- Job: the pane in a load lock's lid, through which the operator watches the wafer.
- Datum: centre of the lid's opening, on top of the soft cushion that carries the pane. The opening is 186 x 288 mm with 10 mm corners; the cushion is a 5 mm wide frame round it.
- Seal: an O-ring presses on the underside along a line of 202 x 304 mm.
- Edge: the recess is 218 x 320 mm with 10 mm corners. A 3 mm rubber cord fills the gap all round and needs 20% squeeze.
- The cord's middle lies 17.2 mm above the datum.
- Load: 0.101 MPa of air from above whenever the lock is pumped, which happens for each wafer.
- Environment: vacuum below, cleanroom air above, 20 to 45 °C.
- Quantity: 40 a year, one per machine.

Air presses on the pane with 0.101 x 202 x 304 = 6.2 kN, so bending sets the thickness. The pane rests on the cushion, about 191 mm across between its middle lines. At 19 mm it sees about 0.5 x 0.101 x 191²/19² = 5.1 MPa. Annealed borosilicate is usually kept under 7 MPa in lasting tension, and a 15 mm pane would reach 8.2.

I choose glass over acrylic, which scratches and gives off water vapour in vacuum. The pane is cut from plate and its edges are ground, because cracks start at chips.

The outline is 213.2 x 315.2 mm. That leaves 2.4 mm to the recess, which squeezes the 3 mm cord by 20%. Corners of 7.6 mm keep this gap even all round. The cord holds the pane, so the glass needs no holes.

CAD program (CadQuery, mm):

```python
"""Lid window."""

import cadquery as cq

WINDOW_L = 218
WINDOW_W = 320
WINDOW_T = 19
WINDOW_R, WINDOW_GAP = 10, 2.4

result = (
    cq.Workplane("XY")
    .rect(WINDOW_L - 2 * WINDOW_GAP, WINDOW_W - 2 * WINDOW_GAP)
    .extrude(WINDOW_T)
    .edges("|Z")
    .fillet(WINDOW_R - WINDOW_GAP)
)
```
